Design the base that carries the control units in a glazing robot's weatherproof box. The box floor is 3 mm sheet, 344 × 724 mm inside. Datum: floor centre, x along the short side.

Four M8 bolts hold box and base to the chassis at x −147 and 150, y ±335. Keep the floor's hose slot open, 44 × 520, centred.

Each unit has a 5 mm foot with two M6×12 screws, at plus/plus and minus/minus these offsets:
- x −94: y −232 (60, 82); −78 (60, 52); 16 (42, 22); 75 (52, 17); 160 (60, 47).
- x 98: y −200 (57, 107); −38 and 44 (57, 30); 106 and 147 (57, 10); 205 and 280 (57, 27).

A circuit board at (−94, 268) stands on four M3 posts at ±55, ±35. A 2 mm steel splash wall, 706 long and 90 high, is welded upright on the base at x −24, to keep oil off the electrics. The units weigh 25 kg and get shaken on gravel. Sixty a year.

Twelve units and a board have to be screwed down from above, because the base lies flat on the box floor and leaves no room for nuts. That makes the thickness a thread question. An M6×12 screw through a 5 mm foot leaves 7 mm, so I take 8 mm S235 plate and tap it: 24 holes M6 and four M3.

The same plate stiffens the 3 mm floor. The four M8 bolts pass through 9 mm holes and clamp plate and floor to the chassis together, so the 25 kg doesn't hang on thin sheet.

The outline is 334 × 710 mm with 8 mm corners, which clears the box walls by 5 and 7 mm. The slot repeats the floor's 44 × 520 opening. Everything is a flat profile, so it is laser cut, with no tooling. Only the four M3 core holes, 2.5 mm, are too small to laser in 8 mm plate, so they are drilled. After tapping, the splash wall is welded on, and then the whole is zinc plated. The weld goes on the wall's slot side, past the slot's ends, because the nearest feet stand 1 mm from its other face.

The model, in build123d:

```python
"""Equipment plate."""

from build123d import *

BEARER_X = (1175, 1472)
BOX_X = (1147, 1497)
BOX_HALF = 365
BOX_MID, BOX_LONG = sum(BOX_X) / 2, BOX_X[1] - BOX_X[0]
BOX_BOLTS = [(x, s * 335) for x in BEARER_X for s in (-1, 1)]
BOX_SLOT = (44, 520)  # way for hoses and cables through its floor
PLATE_T = 8
UNITS = {  # foot length and width, and places on the equipment plate
    "Traction inverter": (136, 180, [(1228, -232)]), "Pump controller": (136, 120, [(1228, -78)]), "Main contactor": (100, 60, [(1228, 16)]),
    "Fuse block": (120, 50, [(1228, 75)]), "Machine controller": (136, 110, [(1228, 160)]), "Valve bank": (130, 230, [(1420, -200)]),
    "Vacuum pump": (130, 76, [(1420, -38), (1420, 44)]), "Vacuum valve": (130, 36, [(1420, 106), (1420, 147)]), "Vacuum reservoir": (130, 70, [(1420, 205), (1420, 280)]),
}
BOARD_AT = (1228, 268)
BOARD_HOLES = [(x, y) for x in (-55, 55) for y in (-35, 35)]
SIDES = (-1, 1)


def relative(corners, origin):
    return [(c[0] - origin[0], c[1] - origin[1], *c[2:]) for c in corners]


def holes(d, *spots):
    with Locations(*spots):
        Circle(d / 2, mode=Mode.SUBTRACT)


def unit_feet(length, width):
    return [(s * (length / 2 - 8), s * (width / 2 - 8)) for s in SIDES]


with BuildPart() as plate:
    with BuildSketch():
        RectangleRounded(BOX_LONG - 16, 2 * BOX_HALF - 20, 8)
        RectangleRounded(*BOX_SLOT, 15, mode=Mode.SUBTRACT)
        holes(9, *relative(BOX_BOLTS, (BOX_MID, 0)))
        holes(6, *((x + dx - BOX_MID, y + dy) for length, width, spots in UNITS.values() for x, y in spots for dx, dy in unit_feet(length, width)))
        holes(3, *((BOARD_AT[0] + x - BOX_MID, BOARD_AT[1] + y) for x, y in BOARD_HOLES))
    extrude(amount=PLATE_T)

result = plate.part
```
